We need 1,000 a year of the front block of a small pneumatic rotary actuator, 40 mm square and 20 long, which carries the front shaft bearing and two shock absorbers and bolts the unit to a machine. From its front face (z) and the shaft axis (x, y up) it takes a 21 × 5 bearing at z 2.5; a U-shaped stop track from z 12.2 to 20, of radius 15.5 with legs up to y 8 and a crown of radius 12.6, with an M3 cap head in front of it at (0, 9.3); M6 × 0.5 absorbers from the top at x ±12, z 15.6, each pushed with about 100 N; and on each side two M6 holes at y ±12.5, z 8.8 with 8 mm sleeve seats 2.5 deep, and a round 4 mm switch sliding the full height at z 15.6. The block behind has M3 threads at (±4, 15) and (±8.2, −16.3) and 2 mm dowels at (0, 16.5) and (4.5, −17.6), standing out 4.

Almost every face of this block has a job, so the walls between the features decide the layout. It is milled from 6061 square bar and hard anodised. The bearing seat, 21.01 mm, is bored from the rear in one set-up with the dowel holes, so that it lines up with the block behind.

The rear pocket clears the track's rim by about 0.2 mm: the dowels locate this block, not the track. A round recess in front of it makes room for the screw head.

Each side slot is a 4.2 mm bore centred 1.3 below the surface, with a 3.6 mouth. The lips hold a 4 mm switch, which stands 0.6 proud, so a bracket on that side must end in front of the slot. Sunk deep enough to hide the switch, the slot would leave 0.3 mm of wall to the pocket instead of 0.9. The slots are drilled first, while there is metal all round the drill. M3 heads sink 5 mm into the front face. Between the M6 mounting thread and the absorber thread 0.8 mm remains.

CAD program (CadQuery, mm):

```python
"""Stop housing."""

from math import radians, tan
import cadquery as cq

SIDE, CORNER, EDGE, LEAD_IN = 40, 2, 0.3, 0.3
HALF = SIDE / 2
STOP_L = 20
SLOT_D, SLOT_MOUTH, SLOT_SUNK = 4.2, 3.6, 1.3
MOUNT_AT, MOUNT_PITCH, MOUNT_M, MOUNT_CORE = 8.8, 25, 6, 5
SLEEVE_D, SLEEVE_DEPTH, MOUNT_DRILLED = 8, 2.5, 10
MOUNT_TAPPED, DRILL_POINT = 8.5, 140
M3_CLEAR = 3.2
M3_SINK = 5.8
FRONT_SCREWS = [(-4, 15), (4, 15), (8.2, -16.3), (-8.2, -16.3)]
FRONT_SINK = 5
PIN_SLIP_D = 2.02
PIN_SPARE = 1
FRONT_DOWELS = [(0, 16.5), (4.5, -17.6)]
DOWEL_L = 8
DOWEL_HOLE = DOWEL_L / 2 + PIN_SPARE
FLANGE_BEARING = (12, 21, 5, 14.9)
SLIP = 0.01
FLANGE_SEAT_D = FLANGE_BEARING[1] + SLIP
TRACK_AT, TRACK_R = 15.6, 12
DISC_AT = 12.2
TRACK_RIM_R = 15.5
TRACK_CROWN_R = 12.6
POCKET_PLAY, POCKET_TOP, POCKET_CORNER, HEAD_ROOM_AT = 0.2, 9.6, 2, 8.8  # the stop housing goes over the track without touching it
POCKET_AT, POCKET_R, HEAD_ROOM_D = DISC_AT - POCKET_PLAY, TRACK_RIM_R + POCKET_PLAY, 2 * (TRACK_CROWN_R + POCKET_PLAY)
ABSORBER_M = 6
SIDES = (-1, 1)


def rear_face(z):
    """A face at z that looks to the rear."""
    return cq.Plane(origin=(0, 0, z), xDir=(1, 0, 0), normal=(0, 0, 1))


def front_face(z):
    """A face at z that looks to the front; x is mirrored on it."""
    return cq.Plane(origin=(0, 0, z), xDir=(-1, 0, 0), normal=(0, 0, -1))


def top_face(z):
    """The top of a block, with its origin at z."""
    return cq.Plane(origin=(0, HALF, z), xDir=(1, 0, 0), normal=(0, 1, 0))


def side_face(side, depth=0):
    """A side of the block at the height of the mounting holes, or a plane at some depth below it."""
    return cq.Plane(origin=(side * (HALF - depth), 0, MOUNT_AT), xDir=(0, 1, 0), normal=(side, 0, 0))


def bore(face, spots, *steps, lead_in=0, point=False):
    """Stepped holes to cut into a face at each spot. Steps are (diameter, depth), the widest first; the last may end in a drill's point."""
    profile = [(0, 0)]
    if lead_in:
        profile.append((steps[0][0] / 2 + lead_in, 0))
    top = lead_in
    for diameter, depth in steps:
        profile += [(diameter / 2, -top), (diameter / 2, -depth)]
        top = depth
    tip = diameter / 2 / tan(radians(DRILL_POINT / 2)) if point else 0
    profile.append((0, -depth - tip))
    hole = cq.Workplane("XZ").polyline(profile).close().revolve(360, (0, 0), (0, 1)).val()
    return cq.Workplane(face).pushPoints(spots).eachpoint(lambda spot: hole.moved(spot), True)


def block(length):
    """The square block, with chamfered corners and edges."""
    return (
        cq.Workplane("XY")
        .rect(SIDE, SIDE)
        .extrude(length)
        .edges("|Z")
        .chamfer(CORNER)
        .faces("|Z")
        .edges()
        .chamfer(EDGE)
    )


def u_shape(face, radius, top, length):
    """A half round below the axis, with straight sides up to top."""
    return (
        cq.Workplane(face)
        .moveTo(-radius, 0)
        .threePointArc((0, -radius), (radius, 0))
        .lineTo(radius, top)
        .lineTo(-radius, top)
        .close()
        .extrude(length)
    )


# pocket for the track, and room for the head of its screw
pocket = (
    u_shape(rear_face(POCKET_AT), POCKET_R, POCKET_TOP, STOP_L)
    .edges("|Z and >Y")
    .fillet(POCKET_CORNER)
    .union(cq.Workplane(rear_face(POCKET_AT)).circle(HEAD_ROOM_D / 2).extrude(STOP_L))
)
housing = (
    block(STOP_L)
    .cut(pocket)
    .faces(">Z")
    .edges(cq.selectors.BoxSelector((-17, -17, STOP_L - 0.1), (17, 17, STOP_L + 0.1)))
    .chamfer(LEAD_IN)
    .cut(bore(rear_face(POCKET_AT), [(0, 0)], (HEAD_ROOM_D, POCKET_AT - HEAD_ROOM_AT)))
)

# seat of the front shaft bearing
housing = housing.cut(bore(front_face(0), [(0, 0)], (FLANGE_SEAT_D, HEAD_ROOM_AT), lead_in=LEAD_IN))
housing = housing.cut(bore(front_face(0), FRONT_SCREWS, (M3_SINK, FRONT_SINK), (M3_CLEAR, STOP_L)))
housing = housing.cut(bore(rear_face(STOP_L), FRONT_DOWELS, (PIN_SLIP_D, DOWEL_HOLE), lead_in=LEAD_IN))

# bores for the two absorbers, from the top into the pocket
housing = housing.cut(
    bore(top_face(TRACK_AT), [(side * TRACK_R, 0) for side in SIDES], (ABSORBER_M, HALF - POCKET_TOP + POCKET_CORNER))
)

# each side: a C-slot and two mounting holes
housing = housing.cut(
    cq.Workplane(top_face(TRACK_AT)).rarray(SIDE - 2 * SLOT_SUNK, 1, 2, 1).circle(SLOT_D / 2).extrude(-SIDE)
)
housing = housing.cut(
    cq.Workplane(top_face(TRACK_AT)).rarray(SIDE, 1, 2, 1).rect(2 * SLOT_SUNK, SLOT_MOUTH).extrude(-SIDE)
)
holes = [(way * MOUNT_PITCH / 2, 0) for way in SIDES]
for side in SIDES:
    housing = housing.cut(
        bore(side_face(side), holes, (SLEEVE_D, SLEEVE_DEPTH), (MOUNT_CORE, MOUNT_DRILLED), lead_in=EDGE / 2, point=True)
    )
    housing = housing.cut(
        bore(side_face(side, SLEEVE_DEPTH), holes, (MOUNT_M, MOUNT_TAPPED - SLEEVE_DEPTH), lead_in=LEAD_IN)
    )

result = housing
```
